- The fixed half of a drone arm's fold. The outer arm swings down 90 degrees from it.
- Datum: the craft's centre, along the arm's axis.
- Two clamps with 28 mm bores, each 8 mm thick, grip it at 60 and 93 mm. An M3 screw tip from above, at 60 mm, sets its angle.
- It is pushed in from outside through a 30 mm hole in the body's wall, at 146 to 151 mm, and must seal there.
- The fold's 5 mm pin lies level across the arm at 207 mm, 4.5 mm below the axis. The moving half has a tongue 17.85 mm wide and a shoulder at 214 mm. The tongue ends 6.8 mm behind the pin; a flat on the moving half's underside, 7 mm below the pin, stops against the fork's floor at 90 degrees.
- A lock collar with an M30 x 1.5 thread screws on from outside, and must not shake loose. Locked, its plain mouth, 30.55 mm in bore, covers 185 to 191 mm.
- Three leads pass through, with plugs up to 5 mm across. Folding draws out 11 mm of lead.
- Thrust: 40 N upwards at 420 mm. Spray outside.
- 800 a year.

Almost everything here is round, so I turn it from 6061-T6 bar, then cut the fork and ream the pin holes in one set-up. Black anodising protects the thread.

The inner end is 27.9 mm for the clamps and stops on a shoulder; the body is 29 mm, to pass the wall. A 25 mm bore gives the leads room for slack, and narrows to 15 mm at the fold.

Two grooves, 27 mm across, take O-rings: one seals in the wall, the other drags in the collar. The wall groove leaves only 1 mm of metal, yet the stress is 40 x 270 / 512 = 21 MPa.

The fork's gap is 18 mm. Its ends meet the shoulder only from 5 mm above the axis and slope back below that. Thrust therefore closes the joint well above the pin, where small errors tilt the arm least. Below, the cheeks are cut away and rounded so that the shoulder can swing past.

The model, in FreeCAD:

```python
"""Arm root. The fixed half of the fold: a spigot for the clamps, the collar's thread and a fork.

The solid's origin is on the arm's axis at the fold's pin, 207 mm out from the craft's centre; x points outward and z up."""

import math
import FreeCAD as App
import Part
from FreeCAD import Vector

BOSS_END = 152
CLAMP_AT = (60, 93)  # the two clamps of an arm, from the centre
CLAMP_T = 8
ROOT_START, ROOT_SHOULDER = 55, CLAMP_AT[1] + CLAMP_T / 2
ROOT_D, ROOT_SPIGOT_D = 29, 27.9
ROOT_BORES, ROOT_WAY = [(176, 25), (195, 21)], 15  # each step's end and diameter
GROOVE_X, GROOVE_W, GROOVE_D, ORING_CORD = 185.5, 2.65, 27, 2  # a greased ring, squeezed by a ninth, keeps the collar from shaking loose
SHELL_GROOVE_X = BOSS_END - 4.5  # a like ring seals the root in the shell's lip
THREAD_D = 30
THREAD_X = (190, 198)
PIVOT_X = 207
PIVOT_Z = -4.5
PIN_D = 5
PIN_TIGHT = PIN_D - 0.03
FORK_D, FORK_GAP, FORK_REACH, FORK_ROUND = 28, 18, 7, 7.5
FORK_SEAT, FORK_EASE = 5, 0.4  # the fork's ends bear only from this height up, well above the pin, and fall back by so much below
FORK_FLOOR = 7


def outline(points):
    """A face in the XZ plane."""
    corners = [Vector(x, 0, z) for x, z in points]
    return Part.Face(Part.makePolygon(corners + corners[:1]))


def turned(points):
    """A solid of revolution about the arm's axis, from points of x and radius."""
    # drawn below the axis, so that the seam stays clear of the screw's hole and the cheeks
    profile = outline([(x, -r) for x, r in points])
    return profile.revolve(Vector(0, 0, 0), Vector(1, 0, 0), 360)


POINT = 1 / math.tan(math.radians(59))  # height of a drill's point over its radius


def root_outside():
    x = [v - PIVOT_X for v in (ROOT_START, ROOT_SHOULDER, GROOVE_X, GROOVE_X + GROOVE_W, THREAD_X[1])]
    return [(x[0], ROOT_SPIGOT_D / 2 - 0.5), (x[0] + 0.5, ROOT_SPIGOT_D / 2), (x[1], ROOT_SPIGOT_D / 2), (x[1], ROOT_D / 2),
            (x[2] - 1.5, ROOT_D / 2), (x[2] - 1, THREAD_D / 2), (x[2], THREAD_D / 2), (x[2], GROOVE_D / 2), (x[3], GROOVE_D / 2), (x[3], THREAD_D / 2),
            (x[4], THREAD_D / 2), (x[4] + (THREAD_D - FORK_D) / 2, FORK_D / 2),
            (FORK_REACH - 0.5, FORK_D / 2), (FORK_REACH, FORK_D / 2 - 0.5)]


def root_inside():
    """Drilled steps, from the spigot's end."""
    points = [(ROOT_START - PIVOT_X, ROOT_BORES[0][1] / 2)]
    for (end, d), next_d in zip(ROOT_BORES, (ROOT_BORES[1][1], ROOT_WAY)):
        points += [(end - PIVOT_X, d / 2), (end - PIVOT_X + (d - next_d) / 2 * POINT, next_d / 2)]
    return points + [(FORK_REACH, ROOT_WAY / 2)]


def fork_relief():
    """What the cheeks lose ahead of and below the pin, so that the knuckle's shoulder swings past."""
    low = PIVOT_Z - FORK_REACH + 0.2
    profile = outline([(-2, low), (-2, -20), (12, -20), (12, FORK_SEAT), (FORK_REACH, FORK_SEAT), (FORK_REACH - FORK_EASE, low)])
    relief = profile.translated(Vector(0, -20, 0)).extrude(Vector(0, 40, 0))
    corner = Vector(FORK_REACH - FORK_EASE, 0, low)
    return relief.makeFillet(FORK_ROUND, [e for e in relief.Edges if e.CenterOfMass.distanceToPoint(corner) < 0.01])


root = turned(root_outside() + root_inside()[::-1])

groove_x = SHELL_GROOVE_X - PIVOT_X
groove_r = GROOVE_D / 2
root = root.cut(turned([(groove_x, groove_r), (groove_x + GROOVE_W, groove_r),
                        (groove_x + GROOVE_W, groove_r + ORING_CORD), (groove_x, groove_r + ORING_CORD)]))

root = root.cut(Part.makeBox(30, FORK_GAP, 40, Vector(-FORK_FLOOR, -FORK_GAP / 2, -20)))
root = root.cut(fork_relief())
root = root.cut(Part.makeCylinder(PIN_TIGHT / 2, 40, Vector(0, -20, PIVOT_Z), Vector(0, 1, 0)))
root = root.cut(Part.makeCylinder(1.55, 20, Vector(CLAMP_AT[0] - PIVOT_X, 0, 0)))  # takes the tip of the screw that clocks the fold

result = root
Part.show(result)
```
